A sliding block in a folding machine's frame carries the pivot of a heavy beam. A flange keeps the block from leaving its window on one side; this part does so on the other.

Interfaces, from the pivot axis:
1. The block's end face is 39.9 mm high and reaches from 20 in front to 45 behind. It stands 0.4 mm proud of the housing.
2. The window is 40 mm high, in a housing face 70 mm high.
3. An M12 socket screw with an 18 mm head passes along the axis and clamps the part to the block.
4. The block slides 7 mm, and the part moves with it.

If the machine is tilted by 30 degrees in handling, the beam's 369 kg push sideways on one part with 1.8 kN. Yearly need: 200.

A flat washer plate is enough, so it is laser-cut from 8 mm S235 with no further work.

Its outline is 65 mm long, like the block, and 56 mm high. That gives 8 mm of overlap on the housing above and below the 40 mm window. At 1.8 kN each edge takes 900 N. Only the screw holds the plate against this, so the lever runs from its axis to the middle of the overlap, 24 mm. That bends the 51.5 × 8 section through the hole with about 39 MPa, a sixth of the yield strength of S235, so thickness isn't critical.

Because the block stands 0.4 mm proud, the screw clamps plate and block together without pinching the housing, and the pair stays free to slide. The 13.5 mm hole sits 20 mm from the front edge, on the pivot axis. The corners have a radius of 7 mm.

The model, in FreeCAD:

```python
"""Nut block plate."""

import FreeCAD as App
import Part
from FreeCAD import Vector

RIGHT = Vector(1, 0, 0)
CLEAR = {4: 4.5, 5: 5.5, 6: 6.6, 8: 9, 10: 11, 12: 13.5, 16: 17.5}
NUT_BLOCK = 40
NUT_CORNER = 7
NUT_FRONT = -20
NUT_REAR = 45
NUT_FLANGE = 8

width = NUT_BLOCK + 2 * NUT_FLANGE
plate = Part.makeBox(NUT_FLANGE, NUT_REAR - NUT_FRONT, width, Vector(-NUT_FLANGE / 2, NUT_FRONT, -width / 2))
corners = [e for e in plate.Edges if e.BoundBox.XLength > NUT_FLANGE / 2]
plate = plate.makeFillet(NUT_CORNER, corners)

hole = Part.makeCylinder(CLEAR[12] / 2, NUT_FLANGE + 2, Vector(-NUT_FLANGE / 2 - 1, 0, 0), RIGHT)

result = plate.cut(hole)
Part.show(result)
```
